- The driven rotor of an oil-flooded screw compressor. With a six-lobed mate on 60 mm centres it must sweep about 1.2 m³ a minute at 3742 rpm.
- Datum: the casing's discharge wall; z runs toward the pulley.
- The casing's bore is 76.12 mm, from z = 0 to 110.3. Beyond it the shaft passes through bores of 31.2 mm, z = -36 to 0, and 31.3 mm, z = 110.3 to 133.
- Parts with a 25 mm bore: thrust bearing z = -68 to -53, roller bearings -53 to -38 and 135 to 150, seal sleeve and spacer up to 192. A locknut M25 × 1.5 goes on beyond -68. A 1 mm shim beside the discharge bearing sets the end gap.
- The pulley has a 24 mm bore, z = 192 to 240, and a key 8 × 36 mm.
- 7.5 kW, or 19 N m. The belts pull sideways with an estimated 1.2 kN at z = 206. Gas at 8.6 bar pushes toward the pulley.
- Oil up to 110 °C.
- The shop cannot grind rotor profiles. 60 a year.

Against six lobes I use four. The pitch radius is then 60 × 4 / 10 = 24 mm, and lobes 14 mm high make 76 mm, which leaves 0.06 mm to the bore. They are 110 mm long and twist through 300°.

The profile is asymmetric: a 14 mm arc on the leading side of the tip, a 3 mm crest behind it. This keeps the leak path between neighbouring pockets small.

Since the profile can't be ground, the flanks are milled and polished, with 0.08 mm between the rotors for their error. Seats and ends are plain faces and are ground. The tips are only a line where the two arcs meet, so the lobes are milled 0.02 mm full there and then ground round to 76 mm, which leaves a land about 1.3 mm wide. Ductile iron cuts well and is strong enough for a shaft in one piece with its lobes.

The belts' pull acts 63.5 mm from the bearing's middle: 76 N m, or 50 MPa in 25 mm. A 31 mm neck gives both roller bearings a shoulder. In a plain corner the grinding wheel leaves a radius, and one of 0.4 mm would hold the shim, whose bore is 25.1 mm, 0.2 mm off: twice the end gap of 0.1 mm. So each seat has an undercut at its shoulder, 2 mm wide and 0.2 mm deep. It is turned with a tip radius of 0.2 mm, which stays below the bore of a centred shim. The shim is narrower than the undercut and can drop 0.25 mm into it, so its bore needs a 0.3 mm chamfer toward the shoulder, which clears that radius. On the pulley's side it leaves 24.6 mm for 73 N m, still 50 MPa; notched ductile iron endures over 100. The thread ends in a relief under the thrust bearing's ring, so the locknut clamps before its thread runs out.

The part in CadQuery (millimetres):

```python
"""Male rotor."""

from math import asin, cos, pi, sin, sqrt
import cadquery as cq

BELT_Y = -240
AIREND_Y = -34
MALE_LOBES, FEMALE_LOBES, ROTOR_CENTRES, LOBE_R, CREST_R, LIP_R, ROTOR_L, WRAP = 4, 6, 60, 14, 3, 2, 110, 300
MALE_PITCH_R = ROTOR_CENTRES * MALE_LOBES / (MALE_LOBES + FEMALE_LOBES)
FEMALE_PITCH_R = ROTOR_CENTRES - MALE_PITCH_R
LOBE_GAP = 0.08
END_GAP = 0.1
RING_OVERHANG = 2
SUCTION_SEAT = 135
DISCHARGE_SEAT = -38
MALE = dict(x=0, d=2 * (MALE_PITCH_R + LOBE_R), neck=31, bearing=(25, 52, 15), nut=(38, 7, 1.5))
SHIM_T = 1
SHAFT_D = 24
PULLEY_Z = AIREND_Y - BELT_Y
SEAT_PRESS = 0.01
UNDERCUT = 2, 0.2  # width, depth; its corner's radius is 0.2 at most


def stepped(start, steps):
    """A shaft from start through steps (diameter, end)."""
    profile = [(0, start)]
    for d, end in steps:
        profile += [(d / 2, profile[-1][1]), (d / 2, end)]
    profile.append((0, steps[-1][1]))
    return cq.Workplane("XZ").polyline(profile).close().revolve(360, (0, 0), (0, 1))


LOBE_RATIO = MALE_LOBES / FEMALE_LOBES


def swung(point, angle):
    return point[0] * cos(angle) - point[1] * sin(angle), point[0] * sin(angle) + point[1] * cos(angle)


def lip_on_crest(crest):
    """How far the male's tip and the female's lip stand out of the line of centres when that lip passes the crest."""
    arm, reach = MALE["d"] / 2 - crest, crest + LOBE_GAP + LIP_R
    half = LOBE_RATIO * reach / 2
    from_pitch_point = (sqrt(half ** 2 + (1 + LOBE_RATIO) * (arm ** 2 - MALE_PITCH_R ** 2)) - half) / (1 + LOBE_RATIO)
    lip = 2 * asin((from_pitch_point + reach) / (2 * FEMALE_PITCH_R))
    return asin(from_pitch_point * cos(lip / 2) / arm), lip


def male_flank(crest):
    """Where the female's lip passes the male, from the crest to the pitch line, and then the start of the root."""
    (tip, lip), reach = lip_on_crest(crest), LIP_R + LOBE_GAP
    flank = [swung((ROTOR_CENTRES - FEMALE_PITCH_R * cos(a) - reach * sin(a / 2), FEMALE_PITCH_R * sin(a) - reach * cos(a / 2)),
                   (lip - a) / LOBE_RATIO - tip) for a in [lip * share for share in (1, 0.9, 0.8, 0.7, 0.6, 0.5, 0.4, 0)]]
    return flank + [swung((MALE_PITCH_R - reach, 0), lip / LOBE_RATIO - tip)]


def male_section():
    """Its tips are full size; the gap comes off the faces that the other rotor generates."""
    turns = [2 * pi * i / MALE_LOBES for i in range(MALE_LOBES)]
    tips = [swung((MALE["d"] / 2, 0), turn) for turn in turns]
    crest_sides = [[swung((x, -y), turn) for x, y in male_flank(CREST_R)] for turn in turns]
    lobe_sides = [[swung(p, turn) for p in male_flank(LOBE_R)] for turn in turns]
    next_roots = [side[-1] for side in crest_sides[1:] + crest_sides[:1]]

    section = cq.Workplane("XY", origin=(0, 0, END_GAP)).moveTo(*crest_sides[0][-1])
    for tip, rise, fall, next_root in zip(tips, crest_sides, lobe_sides, next_roots):
        section = (
            section.radiusArc(rise[-2], LIP_R + LOBE_GAP)
            .spline(rise[-3::-1], includeCurrent=True)
            .radiusArc(tip, -CREST_R)
            .radiusArc(fall[0], -LOBE_R)
            .spline(fall[1:-1], includeCurrent=True)
            .radiusArc(fall[-1], LIP_R + LOBE_GAP)
            .radiusArc(next_root, LIP_R + LOBE_GAP - MALE_PITCH_R)
        )
    return section.close()


def nut_seat(rotor):
    return DISCHARGE_SEAT - 2 * rotor["bearing"][2]


def thread_end(rotor):
    """The thread's relief lies under the thrust bearing's ring, so that the locknut has travel to spare."""
    return nut_seat(rotor) + RING_OVERHANG


def seat_d(rotor):
    return rotor["bearing"][0] + SEAT_PRESS


def undercut_d(rotor):
    """The seats' grinding wheel runs out in it, so that shim and bearing lie flat on their shoulders."""
    return seat_d(rotor) - 2 * UNDERCUT[1]


def thread_relief(rotor):
    """DIN 76: the threading tool and the grinding wheel run out in it."""
    return rotor["bearing"][0] - 1.6 * rotor["nut"][2]


def rotor_body(rotor, section, wrap, drive_end):
    """Helical lobes, necks, k5 bearing seats and the locknut's thread. The flanks are milled and polished, not profile ground"""
    shaft = stepped(nut_seat(rotor) - rotor["nut"][1] - 1, [(rotor["bearing"][0], nut_seat(rotor)), (thread_relief(rotor), thread_end(rotor)),
                                                            (seat_d(rotor), DISCHARGE_SEAT + SHIM_T - UNDERCUT[0]),
                                                            (undercut_d(rotor), DISCHARGE_SEAT + SHIM_T), (rotor["neck"], SUCTION_SEAT),
                                                            (undercut_d(rotor), SUCTION_SEAT + UNDERCUT[0]), *drive_end])
    shaft = shaft.faces("<Z or >Z").edges().chamfer(1)
    return section.twistExtrude(ROTOR_L, wrap).union(shaft)


def key_seat(d, width, depth, middle):
    return (
        cq.Workplane("XY")
        .box(width, 2 * depth, KEY_L)
        .edges("|Y")
        .fillet(width / 2 - 0.01)
        .translate((0, d / 2, middle))
    )


KEY_L = 36
KEY_AT = 11
PULLEY_HALF = 14
HUB_END = 34

part = rotor_body(MALE, male_section(), WRAP, [(seat_d(MALE), PULLEY_Z - PULLEY_HALF), (SHAFT_D, PULLEY_Z + HUB_END)])
part = part.cut(key_seat(SHAFT_D, 8, 4, PULLEY_Z + KEY_AT))  # keyed shaft 24

result = part
```
